- Job: half of a plain bearing for a small robot's neck and shoulders. Two halves surround each hub; one shape must serve all three places.
- Datum: hub axis, and the outer face of the housing's collar.
- Housing: a collar split along the axis, bore 30.8 mm, 4.4 mm wide at the shoulders and about 4.2 at the neck. In the crown of each half stands a peg 2.10 mm across near its tip and 2.12 mm at the collar's bore, 2.2 mm in from the outer face, its tip at radius 14.3 mm.
- Hubs: 28.0 mm (shoulders) and 27.7 mm (neck), moulded in PC-ABS and ABS.
- Room outside the collar: 1.7 mm along the axis, up to radius 17.4 mm.
- Motion: part turns of up to 210°, at up to 310°/s, dry.
- Load: about 25 N radial from an outstretched arm, and short knocks on the head.
- Quantity: 60,000 a year.

The hubs are plastic and run dry, so I choose acetal, which slides well on both. At 60,000 a year it is injection moulded.

The bore is 28.3 mm: 0.15 mm of play a side at the shoulders and 0.3 at the neck. It bears over 6.3 mm, so the arm's pressure is only 25 / (28 x 6.3) = 0.14 MPa, and a wall of about 1.3 mm, backed by the collar, is enough.

The back is 30.84 mm across, slightly more than the collar's bore, so each half sits tight. A hole that widens outward from 2.01 to 2.05 mm presses onto the peg, which is 0.07 to 0.08 mm thicker; this keeps the half in place while the housing is open and stops it turning with the hub.

Flanges 1.2 mm thick stand on both sides of the collar, with a little play, and reach radius 16.8 mm, inside the room given. Their inner faces open slightly outward, which helps the half slide on. Chamfers of 0.4 mm keep the ends of the bore from digging into the hub when it tilts in its play.

The part in CadQuery (millimetres):

```python
"""Collar bush. Half of the split bush round a hub; x = 0 is the outer face of its collar."""

import cadquery as cq

CORE_DRAFT = 0.75
LEAD_IN = 0.4
RUNNING = 0.15
HUB_D, BUSH_T, BUSH_FLANGE, COLLAR_L = 28, 1.3, 1.2, 4.4  # hubs of neck and shoulders and their bushes
BUSH_CRUSH, BUSH_PEG, BUSH_PEG_D = 0.04, (-COLLAR_L / 2, 0), 2  # a half bush is so much wider than its collar, and is pressed on a peg in the crown
COLLAR_D = HUB_D + 2 * BUSH_T + 0.2


def boss(at, d, z0, z1=70):
    """A round boss that is d across at its free end z0."""
    return cq.Workplane("XY", origin=(*at, z0)).circle(d / 2).extrude(z1 - z0, taper=-CORE_DRAFT)


bore, back, flange = HUB_D / 2 + RUNNING, (COLLAR_D + BUSH_CRUSH) / 2, COLLAR_D / 2 + 1.4
x0, x1 = -COLLAR_L - 0.25, 0.05
bush = (
    cq.Workplane("XY")
    .polyline([(x0 - BUSH_FLANGE, bore + LEAD_IN), (x0 - BUSH_FLANGE + LEAD_IN, bore), (x1 + BUSH_FLANGE - LEAD_IN, bore),
               (x1 + BUSH_FLANGE, bore + LEAD_IN), (x1 + BUSH_FLANGE - 0.1, flange),
               (x1 + 0.1, flange), (x1, back), (x0, back), (x0 - 0.1, flange), (x0 - BUSH_FLANGE + 0.1, flange)])
    .close()
    .revolve(180, (0, 0, 0), (1, 0, 0))
    .cut(boss(BUSH_PEG, BUSH_PEG_D, bore - 0.5, 20))
)

result = bush
```
